- Lifts a 36 g quadcopter, one of the two that turn clockwise seen from above.
- Duty: 0.15 N of thrust at about 32,000 rpm, from 0.58 mN·m.
- Shaft: 0.8 mm, standing 4.5 mm out of the motor's face. Keep 0.8 mm clear of that face. Users replace propellers with their fingers.
- Storage: one blade lies on edge in a slot that crosses it at a slant. Measured along the shaft from the hub's motor side, the slot leaves −0.5 to 4.1 mm at radius 15.5, and 1.1 to 5.8 mm at radius 20.5. It ends at radius 21.9.
- The other blade stands out past the body's end, beside the mirrored blade of the next propeller. Its half of the room there ends at 4.6 mm at radius 15.5 and at 2.9 mm at radius 20.5, measured the same way. A horn of the body lies under it at radius 4.3 to 5.2, 2.7 mm below the shaft's axis.
- On edge, the blades may reach 4.5 mm to either side of the shaft's axis.
- It will hit walls and furniture indoors.
- Yearly need: 100,000.

The slot ends at radius 21.9, so I take 20.5 mm and use nearly all the disc there is. The slot also slants: a flat blade would strike its wall near the tip, where the room only starts at 1.1 mm. The blade's middle line therefore rises from 1.2 mm at the hub to about 2.1 mm at the tip.

Chord is widest, 7.4 mm, at radius 13.5, inside the 9 mm allowed. Pitch falls from 24° at the root to 9° at the tip, because the outer blade meets the air faster.

Polypropylene, injection moulded, bends in a knock where a stiffer plastic would chip.

The hub is 3.7 mm high, which ends it flush with the shaft. Only the last 1.5 mm of its bore, at 0.77 mm, grips; the rest is 0.82 mm and guides. A full-length grip would be too hard to pull off by hand.

The anticlockwise twin fits the same shaft; swapped, it pushes down and the drone flips over. Each blade therefore carries a C, for clockwise, on its upper face at radius 10, 2 mm high and raised 0.1 mm. It stays about 0.3 mm below the blade's own high edge there, so it takes no room in storage. The twin's designer is asked for an A of the same size in the same place. Users fit the letter that they took off; if that propeller is lost, the one diagonally across has the same letter.

The part in CadQuery (millimetres):

```python
"""Propeller CW."""

import math
import cadquery as cq

DRAFT = 0.5
SHAFT_OUT = 4.5
HUB_D, HUB_GAP = 3.2, 0.8
HUB_BORE, HUB_GRIP, HUB_GUIDE = 0.77, 1.5, 0.82  # only the bore's end grips, so that fingers pull a propeller off
HUB_H = SHAFT_OUT - HUB_GAP  # it is pressed on flush with the shaft's end
BLADE_OUTLINE = [(1, 1.1), (3, 1.7), (6, 2.6), (10, 3.5), (13.5, 3.7), (16.5, 3.5), (19.2, 2.4), (20.5, 0)]  # radius, half chord
BLADE_ROWS = [(0.5, 1.2, 24, 1), (5.5, 1.2, 19, 0.9), (10.5, 1.3, 16, 0.9), (15.5, 1.7, 12, 0.9), (21, 2.1, 9, 0.8)]  # radius, height, pitch angle
BLADE_SPAN, BLADE_CAMBER, BLADE_EDGE = 4.2, 0.3, 0.4
MARK_R, MARK_H, MARK_W, MARK_LINE, MARK_RISE = 10, 2, 1.5, 0.35, 0.1  # a C for clockwise on each blade; the twin's is an A
MARK_FOOT = 1.3  # inside the blade


def tan(degrees):
    return math.tan(math.radians(degrees))


def turned(sketch):
    """An (r, z) profile revolved about z."""
    return cq.Workplane("XZ").placeSketch(sketch).revolve(360, (0, 0, 0), (0, 1, 0))


def blade_line(row, offset):
    """Three points across a blade's section: its upper face (1), middle (0) or lower face (-1)."""
    r, z, pitch, thick = row
    edge = lambda x: cq.Vector(x, r, z - x * tan(pitch) - BLADE_CAMBER + offset * BLADE_EDGE / 2)
    return [edge(-BLADE_SPAN), cq.Vector(0, r, z + offset * thick / 2), edge(BLADE_SPAN)]


def blade_section(row):
    upper, lower = blade_line(row, 1), blade_line(row, -1)
    return cq.Wire.assembleEdges([
        cq.Edge.makeSpline(upper),
        cq.Edge.makeLine(upper[2], lower[2]),
        cq.Edge.makeSpline(lower[::-1]),
        cq.Edge.makeLine(lower[0], upper[0]),
    ])


def make_propeller_ccw():
    rim = [(half, r) for r, half in BLADE_OUTLINE]
    rim += [(-half, r) for half, r in rim[-2::-1]]
    planform = cq.Workplane("XY", origin=(0, 0, -2)).spline(rim).close().extrude(HUB_H + 4)
    blade = cq.Workplane(obj=cq.Solid.makeLoft([blade_section(row) for row in BLADE_ROWS])).intersect(planform)

    hub = turned(
        cq.Sketch()
        .polygon([(0, 0), (HUB_D / 2, 0), (HUB_D / 2 - HUB_H * tan(DRAFT), HUB_H), (0, HUB_H), (0, 0)])
        .vertices(">(1,1,0)")
        .fillet(0.8)
    )
    step = HUB_H - HUB_GRIP
    bore = turned(cq.Sketch().polygon([
        (0, 0), (HUB_GUIDE / 2 + 0.2, 0), (HUB_GUIDE / 2, 0.3), (HUB_GUIDE / 2, step - 0.1),
        (HUB_BORE / 2, step), (HUB_BORE / 2, HUB_H), (0, HUB_H), (0, 0),
    ]))
    return hub.union(blade).union(blade.rotate((0, 0, 0), (0, 0, 1), 180)).cut(bore)


twin = make_propeller_ccw().mirror("YZ")

# the letter comes after the mirroring, which would turn it round
x, low, high = MARK_W / 2, MARK_R - MARK_H / 2, MARK_R + MARK_H / 2
letter = (
    cq.Sketch()
    .polygon([
        (x, low), (x, low + MARK_LINE), (MARK_LINE - x, low + MARK_LINE), (MARK_LINE - x, high - MARK_LINE),
        (x, high - MARK_LINE), (x, high), (-x, high), (-x, low), (x, low),
    ])
    .vertices("<X")
    .fillet(0.5)
)

mark = (
    cq.Workplane("XY", origin=(0, 0, MARK_FOOT))
    .placeSketch(letter)
    .extrude(HUB_H)
    .intersect(twin.translate((0, 0, MARK_RISE)))  # so that the letter follows the blade's upper face
)

result = twin.union(mark).union(mark.rotate((0, 0, 0), (0, 0, 1), 180))
```
